Design the link between a trumpet piston and its finger stem, which also houses the return spring. Heights are from the piston's top rim. The piston is a tube of 15.7 mm bore, with a tooth on the rim 2.9 mm wide and 1 mm high that must fix the link's angle; everything has to pass a 17 mm casing bore. The stem screws in at 38.5 mm by an M10 x 0.5 plug 4.5 mm long. The spring is 8.5 mm outside. It stands on a flat guide, 6 mm wide and 2 mm thick, which crosses the link in line with the tooth and stays still in the casing: its underside is at 3.5 mm at rest, and at 20.5 mm when the valve is pressed. If the piston sticks, a finger may push with 30 N, up to 8.75 mm off the axis. The parts run in oil and condensate. 12,000 a year.

The guide has to cross the link while the link moves 17 mm, so this is a tube with a slot right through it. The slot is 6.2 mm wide, from 1.3 to 25 mm up. Its 2.2 mm corner radii start at or beyond the guide's two end positions, so the guide never rides on them.

The tube is 11.6 mm outside. Its 9.5 mm bore keeps the spring upright with 0.5 mm to spare each side. The top is tapped 6 mm deep for the 4.5 mm plug. A 15.6 mm spigot enters the piston by 3 mm, and a 16.6 mm collar sits on the rim; a 3 mm notch takes the tooth and sets the angle for brazing.

Beside the slot about 21 mm² of metal remains, so 30 N gives 1.4 MPa, and its offset adds about 9 MPa. Free-cutting brass is enough. It is turned, then slot and notch are milled in one set-up to keep them in line.

The model, in OpenSCAD:

```openscad
// Barrel. z points up to the finger; the piston's top rim, from which the brief measures, is at z = 85.

$fn = 96;
eps = 0.01;

GAP = 0.05;
STROKE = 17;
CASING_Z1 = 126.5;
LEDGE_Z = 88.5;
PISTON_BORE = 15.7;
PISTON_Z1 = 85;
COLLAR_D = 16.6;
TOOTH_W = 2.9;
COLLAR_T = 1;
FELT_T = 2;
FLANGE_T = 1;
BARREL_D = 11.6;
BARREL_BORE = 9.5;
BARREL_LAP = 3;
BARREL_THREAD = 10;
BARREL_Z0 = PISTON_Z1 - BARREL_LAP;
BARREL_Z1 = CASING_Z1 - FELT_T - FLANGE_T;
GUIDE_W = 6;
GUIDE_T = 2;
GUIDE_PLAY = 0.2;
SPRING_Z = LEDGE_Z + GUIDE_T;
SLOT_W = GUIDE_W + GUIDE_PLAY;
SLOT_R = 2.2;
SLOT_Z0 = PISTON_Z1 + COLLAR_T + 0.3;
SLOT_Z1 = SPRING_Z + STROKE + 2.5;
BARREL_TAP = 6;
SPIGOT_D = PISTON_BORE - 2 * GAP;

// [diameter, z], up the outside and down the inside
BARREL = [
    [SPIGOT_D, BARREL_Z0],
    [SPIGOT_D, PISTON_Z1],
    [COLLAR_D, PISTON_Z1],
    [COLLAR_D, PISTON_Z1 + COLLAR_T],
    [BARREL_D, PISTON_Z1 + COLLAR_T],
    [BARREL_D, BARREL_Z1],
    [BARREL_THREAD, BARREL_Z1],
    [BARREL_THREAD, BARREL_Z1 - BARREL_TAP],
    [BARREL_BORE, BARREL_Z1 - BARREL_TAP],
    [BARREL_BORE, BARREL_Z0]
];

module turned(corners) {
    rotate_extrude()
        polygon([for (c = corners) [c[0] / 2, c[1]]]);
}

module slot() {
    translate([0, 0, (SLOT_Z0 + SLOT_Z1) / 2])
        rotate([90, 0, 90])
            linear_extrude(height = 2 * BARREL_D, center = true)
                offset(r = SLOT_R)
                    square([SLOT_W - 2 * SLOT_R, SLOT_Z1 - SLOT_Z0 - 2 * SLOT_R], center = true);
}

// notch for the piston's tooth
module notch() {
    width = TOOTH_W + 2 * GAP;
    translate([SPIGOT_D / 2 - 0.2, -width / 2, BARREL_Z0 - eps])
        cube([2, width, BARREL_LAP + COLLAR_T + 2 * eps]);
}

difference() {
    turned(BARREL);
    slot();
    notch();
}
```
